Base plate of a 190 kg indoor cleaning robot; tubes, trays and posts are welded to it. Datum: drive axle's midpoint, x right, y aft, mm. 20 a year.

- Stay inside the body: 672 wide, y −324 to 490.
- Bumper: inner face y −326, ends y −110; moves 30 aft, also at one corner alone.
- Drives: M8 at (±195,±35), (±221,±35).
- Servos at (±270,−124): ø44 boss, four M4 on ø60, first 6° off x. Stop posts ø16: (±225,−145), (±289,−78).
- Bumper guides, adjustable, M5: (±114,−240), (±152,−240).
- Floor sensors, M4, no nut access: (±182,−211), (±178,−198), (±207,397), (±203,384).
- Scanner, M3: (±14,−283).
- Battery rods, M6: (0,±52). Battery stops, M6, no nut access: (±125,196), (±175,196).
- Spring-seat pin ø12: (0,380). Moving hose ø57: (0,185).
- Grommets ø40: (±250,185), (±228,−196), (0,−215). Glands M12: (±266,−193).

One flat plate locates everything, so all positions are set on a single blank. I choose 4 mm S235: it welds well, and it is thick enough to tap M4 and M6 directly where no nut can be reached. The welded tubes give the stiffness.

The outline stays 12 mm inside the body. The nose stands at y −294, which leaves 32 mm to the bumper's inner face for its 30 mm stroke. A blow on one corner also swings the bumper's end inward, so ahead of y −76 I cut the flanks back to that path.

The guide holes are 6.5 mm for M5, so the guides can be set to their rods. The hose gets a 76 mm hole, 9.5 mm clear all round. There are three more windows, one across the axle and two toward the tail. Outline, windows and hose hole have a 0.3 mm chamfer, because hands meet them and the plate is too large to tumble.

CAD program (CadQuery, mm):

```python
"""Deck. Its underside lies on z = 0, 140 above the drive axle's midpoint."""

import math
import cadquery as cq

SIDES = (-1, 1)  # left, right
PLATE_T = 4
CLEAR = {3: 3.4, 4: 4.5, 5: 5.5, 6: 6.6, 8: 9, 10: 11}
EDGE_BREAK = 0.3  # on cut edges that a hand meets, where a piece is too large to tumble
GROMMET_HOLE = 40
HALF_W, NOSE_Y, TAIL_Y = 336, -324, 490
NOSE_R, CORNER_R, TAIL_R = 600, 220, 130
NOSE_CY, CORNER_X = NOSE_Y + NOSE_R, HALF_W - CORNER_R
CORNER_A = math.asin(CORNER_X / (NOSE_R - CORNER_R))
CORNER_Y = NOSE_CY - (NOSE_R - CORNER_R) * math.cos(CORNER_A)
SKIRT_REAR_Y = -76
DECK_INSET, DECK_SETBACK = 12, 18  # the deck's nose stands back from the bumper's stroke
DECK_WINDOWS = [(0, 0, 250, 80), *[(s * 195, 310, 130, 140) for s in SIDES]]
DECK_GROMMETS = [*[(s * x, y) for x, y in ((250, 185), (228, -196)) for s in SIDES], (0, -215)]
BOX_SCREWS = [(x, e * 35) for x in (195, 221) for e in SIDES]
CASTOR_REAR_Y = 380
PIN_HOLE = 12.3
ARM_X = 270
ARM_Y = -124
ARM_A = 51
ARM_YIELD = 35
ARM_FOLD = 45
SERVO_PCD = 60
OUTPUT_D = 44
CRANK_TAIL_W = 24
BUFFER_R = 50
BUFFER_D = 24
BUFFER_POST = 16
BUFFER_LEAD = math.degrees(math.asin((CRANK_TAIL_W + BUFFER_D) / 2 / BUFFER_R))
GLAND_AT, GLAND_D = (266, -193), 12
CARRIER_SHIFT = 12
BUMPER_TRAVEL = 30
GUIDE_X = 133
GUIDE_BLOCK_Y = -204
GUIDE_BLOCK = (52, 48, 44)
GUIDE_SCREW = (19, -36)
BUMPER_SKEW = math.degrees(math.atan2(BUMPER_TRAVEL, GUIDE_X + HALF_W))  # so that one corner takes the whole stroke without a jam
SCANNER_Y = -303
SCANNER_SCREW = (14, 20)
STEP_FRONT, STEP_REAR = (194, -250), (219, 436)
STEP_YAW = 17
STEP_FOOT_SCREWS = (41, 54)
NOZZLE_Y = 185
HOSE_HOLE = 76
BATTERY = (172, 330, 220)
BATTERY_Y = 7
BATTERY_BACK = BATTERY_Y + BATTERY[1] / 2
TIE_Y = (-52, 52)
BACKSTOP_X = 150
BACKSTOP_SCREW = (25, 24)


def ring(radius, count, start=0):
    return [(radius * math.cos(a), radius * math.sin(a)) for a in (math.radians(start + 360 * k / count) for k in range(count))]


def frame(x, y, turn=0):
    return cq.Location((x, y, 0), (0, 0, 1), turn)


def spot(place, x=0, y=0):
    return (place * frame(x, y)).toTuple()[0][:2]


def plan(inset=0):
    half_w, tail_y = HALF_W - inset, TAIL_Y - inset
    join_x = (NOSE_R - inset) * math.sin(CORNER_A)
    join_y = NOSE_CY - (NOSE_R - inset) * math.cos(CORNER_A)
    return (
        cq.Workplane("XY")
        .moveTo(-join_x, join_y)
        .threePointArc((0, NOSE_Y + inset), (join_x, join_y))
        .tangentArcPoint((half_w, CORNER_Y), relative=False)
        .lineTo(half_w, TAIL_Y - TAIL_R)
        .tangentArcPoint((HALF_W - TAIL_R, tail_y), relative=False)
        .lineTo(TAIL_R - HALF_W, tail_y)
        .tangentArcPoint((-half_w, TAIL_Y - TAIL_R), relative=False)
        .lineTo(-half_w, CORNER_Y)
        .tangentArcPoint((-join_x, join_y), relative=False)
        .close()
        .extrude(PLATE_T)
    )


ARMS = [frame(s * ARM_X, ARM_Y, s * ARM_A - 90) for s in SIDES]  # x along the arm
SERVO_SCREWS = [spot(arm, *p) for arm in ARMS for p in ring(SERVO_PCD / 2, 4, 45)]
BUFFERS = [spot(arm * frame(0, 0, s * swing), -BUFFER_R) for arm, s in zip(ARMS, SIDES) for swing in (ARM_YIELD + BUFFER_LEAD, -ARM_FOLD - BUFFER_LEAD)]
GLANDS = [(s * GLAND_AT[0], GLAND_AT[1]) for s in SIDES]
BACKSTOPS = [(s * BACKSTOP_X, BATTERY_BACK) for s in SIDES]
BACKSTOP_SCREWS = [(s * BACKSTOP_SCREW[0], BACKSTOP_SCREW[1]) for s in SIDES]
GUIDES = [(s * GUIDE_X, GUIDE_BLOCK_Y) for s in SIDES]
STEPS = [frame(s * x, y, 90 + e * (90 - s * STEP_YAW)) for e, (x, y) in zip(SIDES, (STEP_FRONT, STEP_REAR)) for s in SIDES]  # each looks toward its own -y


def skewed(piece, side):
    """How the bumper has moved when a blow on that corner has used its stroke; the far rod stays in its place."""
    x, y = -side * GUIDE_X, GUIDE_BLOCK_Y - GUIDE_BLOCK[1] / 2
    return piece.rotate((x, y, 0), (x, y, 1), side * BUMPER_SKEW)


def end_room(side):
    """What an end of the skewed bumper takes from the deck's flank."""
    return (
        cq.Workplane("XY", origin=(side * HALF_W, SKIRT_REAR_Y - CORNER_R, 0))
        .box(HALF_W / 2, CORNER_R, PLATE_T, centered=(True, False, False))
        .cut(skewed(plan(DECK_INSET).translate((0, -CARRIER_SHIFT, 0)), side))
    )


deck = plan(DECK_INSET).intersect(plan(DECK_INSET).translate((0, DECK_SETBACK, 0)))
for s in SIDES:
    deck = deck.cut(end_room(s))
deck = (
    deck.edges("|Z")
    .edges(cq.selectors.BoxSelector((-HALF_W, SKIRT_REAR_Y - 1, 0), (HALF_W, SKIRT_REAR_Y + 1, PLATE_T)))
    .fillet(PLATE_T / 2)
)
for x, y, w, l in DECK_WINDOWS:
    window = cq.Workplane("XY", origin=(x, y, 0)).box(w, l, PLATE_T, centered=(True, True, False))
    deck = deck.cut(window.edges("|Z").fillet(20))
deck = deck.cut(cq.Workplane("XY").center(0, NOZZLE_Y).circle(HOSE_HOLE / 2).extrude(PLATE_T))
deck = deck.faces("|Z").edges().chamfer(EDGE_BREAK)

deck = (
    deck.faces(">Z")
    .workplane(origin=(0, 0, PLATE_T))
    .pushPoints(DECK_GROMMETS)
    .hole(GROMMET_HOLE)
    .pushPoints([(0, CASTOR_REAR_Y)])
    .hole(PIN_HOLE)
    .pushPoints([spot(arm) for arm in ARMS])
    .hole(OUTPUT_D + 2)
    .pushPoints(SERVO_SCREWS)
    .hole(CLEAR[4])
    .pushPoints(GLANDS)
    .hole(GLAND_D + 0.4)
    .pushPoints([(s * x, y) for s in SIDES for x, y in BOX_SCREWS])
    .hole(CLEAR[8])
    .pushPoints([(s * SCANNER_SCREW[0], SCANNER_Y + SCANNER_SCREW[1]) for s in SIDES])
    .hole(CLEAR[3])
    .pushPoints([(0, y) for y in TIE_Y])
    .hole(CLEAR[6])
    .pushPoints(BUFFERS)
    .hole(BUFFER_POST + 0.2)
    .pushPoints([(x + dx, y + dy) for x, y in BACKSTOPS for dx, dy in BACKSTOP_SCREWS])
    .hole(6)
    .pushPoints([(x + s * GUIDE_SCREW[0], y + GUIDE_SCREW[1]) for x, y in GUIDES for s in SIDES])
    .hole(CLEAR[5] + 1)  # the blocks are set to the rods
    .pushPoints([spot(step, 0, y) for step in STEPS for y in STEP_FOOT_SCREWS])
    .hole(4)
)

result = deck
```
